It closes a vacuum chamber (bore 120 mm, outside 160, six M5 threads on a 146 circle) and carries all that enters from the rear. From the axis, x sideways and z up, outside: a pump adapter, bore 24, with O-ring 28 × 3 in its own foot, at z −46 with four M4 at ±17 round it; an insulating sleeve of 16 at z 28, with O-ring 16 × 2.5 under its flange and three M4 on a 36 circle; water tubes of 8 at x ±36, z −25.5, each with O-ring 8 × 2 and an M16 × 1 gland nut whose nose reaches in 12; a box on M4 at x ±39, z 40 and 52. Inside: a live carrier on M4 at (±37, 27) and (±20, 38), and a cooling block on M4 at x 0 and ±24, z −12. The atmosphere presses with 1.3 kN, and 75 W of heat passes in. 120 a year.

Heat and weight favour aluminium: 6061, turned from a sawn disc so that the sealing face is true, then milled from both sides and hard anodised except on contact faces.

The disc is 18 thick with a spigot of 2 that centres it in the bore. Pressure would accept less: 1.2 × 0.1 × (73/18)² is about 2 MPa in a plain disc. The water glands set the depth. Each has a bore of 11, which squeezes the cord of 2 to 1.5, or 25%, and is 14.5 deep, so the nut's nose leaves 2.5 for the ring. A 30° lead-in saves the ring from the edge, and the thread is wider than the ring.

All M4 threads are blind, from either face, so none leaks. The main O-ring, 124 × 3, lies in a face groove 2.3 deep inside the screw circle. The six M5 heads are sunk 8.

The model, in FreeCAD:

```python
"""Rear cap. Origin: the middle of the face that seals on the chamber."""

import math
import FreeCAD as App
import Part
from FreeCAD import Vector

FRONT = Vector(0, -1, 0)
REAR = Vector(0, 1, 0)
SIDES = (-1, 1)
CORNERS = [(a, b) for a in SIDES for b in SIDES]
PITCH = {3: 0.5, 4: 0.7, 5: 0.8, 6: 1, 8: 1.25}
CLEAR = {3: 3.4, 4: 4.5, 5: 5.5, 6: 6.6}
COUNTERBORE = {4: 8, 5: 10, 6: 11}
GROOVE = {1.5: (2, 1.15), 2: (2.7, 1.5), 2.5: (3.3, 1.9), 3: (4, 2.3)}  # by cord: width, depth
LEAD_IN, LEAD_IN_ANGLE = 0.8, 30  # at the mouth of a bore that an O-ring is pushed into
LEAD_IN_L = LEAD_IN / math.tan(math.radians(LEAD_IN_ANGLE))
BORE = 120
CHAMBER_D = 160
CAP_T, CAP_SPIGOT, CAP_SINK, CAP_SEAL = 18, 2, 8, (124, 3)
CAP_SCREWS = [(73 * math.cos(math.radians(a)), 73 * math.sin(math.radians(a))) for a in range(0, 360, 60)]
ELECTRODE_T = 5
LOWER_TOP = -16.5
LOWER_UNDER = LOWER_TOP - ELECTRODE_T
STANDOFFS = [(s * u, w) for u, w in ((37, 27), (20, 38)) for s in SIDES]
COOLER_SCREWS = [(u, -12) for u in (-24, 0, 24)]  # their heads clear the sample shelf, which lies on the cooling block
FEED_UP = 28
FEED_SLEEVE = 16
FEED_SCREWS = [(18 * math.cos(math.radians(a)), 18 * math.sin(math.radians(a))) for a in range(0, 360, 120)]
SLEEVE_SEAL = (16, 2.5)
WATER_D = 8
WATER_LEG = 36
WATER_UP = LOWER_UNDER - WATER_D / 2
GLAND_THREAD = 16
GLAND_THREAD_L = 6.5
GLAND_CORE_L = 9
GLAND_BORE = 11
GLAND_DEEP = 14.5
PUMP_UP = -46
KF_BORE = 24
ADAPTER_SCREWS = [(a * 17, b * 17) for a, b in CORNERS]
BOX_SCREWS = [(s * 39, w) for s in SIDES for w in (40, 52)]  # a long key reaches them through holes in the box's rear wall


def drill(part, points, way, d, depth):
    """Holes in the part, entering at points along way."""
    return part.cut([Part.makeCylinder(d / 2, depth, Vector(*p), way) for p in points])


def tap(part, points, way, m, depth):
    """Blind threads; the core hole runs two pitches deeper."""
    pitch = PITCH[m]
    part = drill(part, points, way, m, depth)
    return drill(part, points, way, round(m - pitch, 1), depth + 2 * pitch)


def counterbore(part, points, way, m, sink, depth):
    part = drill(part, points, way, CLEAR[m], depth)
    return drill(part, points, way, COUNTERBORE[m], sink)


def seal_groove(part, point, way, ring):
    """A face groove whose inner wall carries the O-ring against the atmosphere."""
    width, depth = GROOVE[ring[1]]
    outer = Part.makeCylinder(ring[0] / 2 + width, depth, Vector(*point), way)
    inner = Part.makeCylinder(ring[0] / 2, depth, Vector(*point), way)
    return part.cut(outer.cut(inner))


def seal_recess(part, points, way, ring):
    """A counterbore for an O-ring that lies round a spigot."""
    width, depth = GROOVE[ring[1]]
    return drill(part, points, way, ring[0] + 2 * width, depth)


spigot, r = BORE / 2 - 0.1, CHAMBER_D / 2
cap = Part.makeCylinder(r, CAP_T, Vector(0, 0, 0), REAR)
cap = cap.fuse(Part.makeCylinder(spigot, CAP_SPIGOT, Vector(0, -CAP_SPIGOT, 0), REAR)).removeSplitter()
cap = seal_groove(cap, (0, 0, 0), REAR, CAP_SEAL)
cap = counterbore(cap, [(u, CAP_T, w) for u, w in CAP_SCREWS], FRONT, 5, CAP_SINK, CAP_T)
through = CAP_T + CAP_SPIGOT
cap = drill(cap, [(0, CAP_T, PUMP_UP)], FRONT, KF_BORE, through)
cap = drill(cap, [(0, CAP_T, FEED_UP)], FRONT, FEED_SLEEVE, through)
cap = seal_recess(cap, [(0, CAP_T, FEED_UP)], FRONT, SLEEVE_SEAL)
glands = [(s * WATER_LEG, CAP_T, WATER_UP) for s in SIDES]
cap = drill(cap, glands, FRONT, WATER_D + 0.2, through)
cap = drill(cap, glands, FRONT, GLAND_BORE, GLAND_DEEP)  # finish bored
cap = drill(cap, glands, FRONT, GLAND_THREAD - 1, GLAND_CORE_L)
cap = drill(cap, glands, FRONT, GLAND_THREAD, GLAND_THREAD_L + 1)
cap = cap.cut([
    Part.makeCone(GLAND_BORE / 2 + LEAD_IN, GLAND_BORE / 2, LEAD_IN_L, Vector(u, y - GLAND_CORE_L, w), FRONT)
    for u, y, w in glands
])
rear_screws = ((PUMP_UP, ADAPTER_SCREWS), (FEED_UP, FEED_SCREWS), (0, BOX_SCREWS))
cap = tap(cap, [(u, CAP_T, up + w) for up, screws in rear_screws for u, w in screws], FRONT, 4, 9.5)
cap = tap(cap, [(u, -CAP_SPIGOT, w) for u, w in STANDOFFS + COOLER_SCREWS], REAR, 4, 10.5)

result = cap
Part.show(result)
```
